Children join these links by finger pressure into the two drive chains of a toy rover, 31 to a loop and 62 to a kit, which makes 6.2 million a year. Each link hinges on an identical one, and the loop runs over two eight-tooth sprockets, 82.8 mm apart, with a pitch of 7.2 mm, teeth 4.2 mm wide and round seats of 1.9 mm radius at a pitch radius of 9.4 mm. There is no tensioner, so a loop should have about 1 mm of slack; the worst pull is 21 N, the frame's side lies 6.3 mm from the chain's middle plane, and the chain runs dry and in dust.

With this many needed, hinge and snap must come in one moulding without a pin. Each link has a slotted barrel at one end and a plain bar at the other. The 1.6 mm bar snaps through a 1.3 mm slot into a 1.8 mm bore. Acetal springs back from that and runs dry on itself.

The 3.5 mm barrel sits in the sprocket's seat with 0.15 mm around it. The side plates step outward, so one link's outer plates pass the next one's inner plates with 0.1 mm to spare.

The bar spans 6.6 mm. At 21 N it bends with 17 N mm, which is 43 MPa; the slot's hold under pull is to be tested.

Barrel and bar are 7.14 mm apart. The joint's play adds 0.1 mm under pull, so a link spans 7.24 mm and a loop has 31 × 0.04 = 1.2 mm of slack.

CAD program (CadQuery, mm):

```python
"""Chain link. The slotted barrel is at the origin and snaps on the plain bar of the link before; the slot opens to +z."""

import cadquery as cq

LINK_PITCH = 7.2
LINK_H, LINK_PLATE, LINK_INSIDE, LINK_PLAY, LINK_STUB = 4.2, 0.9, 4.6, 0.1, 0.4
BAR_D, BARREL_D, BARREL_BORE, BARREL_SLOT = 1.6, 3.5, 1.8, 1.3  # the slot snaps over the bar
LINK_L = LINK_PITCH - 0.06  # barrel to bar; with the joint's play a pulled link spans 0.04 over the pitch

inner, outer = LINK_INSIDE / 2, LINK_INSIDE / 2 + LINK_PLATE + LINK_PLAY
step_from, step_to = LINK_H / 2 + 0.9, LINK_L - LINK_H / 2 - 0.9

plan = [
    (-LINK_H, inner),
    (step_to, inner),
    (step_to + 0.6, outer),
    (LINK_L + LINK_H, outer),
    (LINK_L + LINK_H, outer + LINK_PLATE),
    (step_from, outer + LINK_PLATE),
    (step_from - 0.6, inner + LINK_PLATE),
    (-LINK_H, inner + LINK_PLATE),
]
plate = cq.Workplane("XY").polyline(plan).close().extrude(LINK_H / 2, both=True)
side_view = (
    cq.Workplane("XZ")
    .center(LINK_L / 2, 0)
    .slot2D(LINK_L + LINK_H, LINK_H)
    .extrude(outer + LINK_PLATE, both=True)
)
plate = plate.intersect(side_view)

barrel = cq.Workplane("XZ").circle(BARREL_D / 2).extrude(inner, both=True)
bar = (
    cq.Workplane("XZ")
    .center(LINK_L, 0)
    .circle(BAR_D / 2)
    .extrude(outer + LINK_PLATE + LINK_STUB, both=True)
)
bore = cq.Workplane("XZ").circle(BARREL_BORE / 2).extrude(outer, both=True)
slot = (
    cq.Workplane("XZ")
    .polyline([
        (-BARREL_SLOT / 2, 0),
        (BARREL_SLOT / 2, 0),
        (BARREL_SLOT / 2, 1),
        (BAR_D / 2 + 0.1, LINK_H / 2),
        (-BAR_D / 2 - 0.1, LINK_H / 2),
        (-BARREL_SLOT / 2, 1),
    ])
    .close()
    .extrude(outer, both=True)
)

result = (
    barrel.union(plate)
    .union(plate.mirror("XZ"))
    .union(bar)
    .cut(bore.union(slot))
)
```
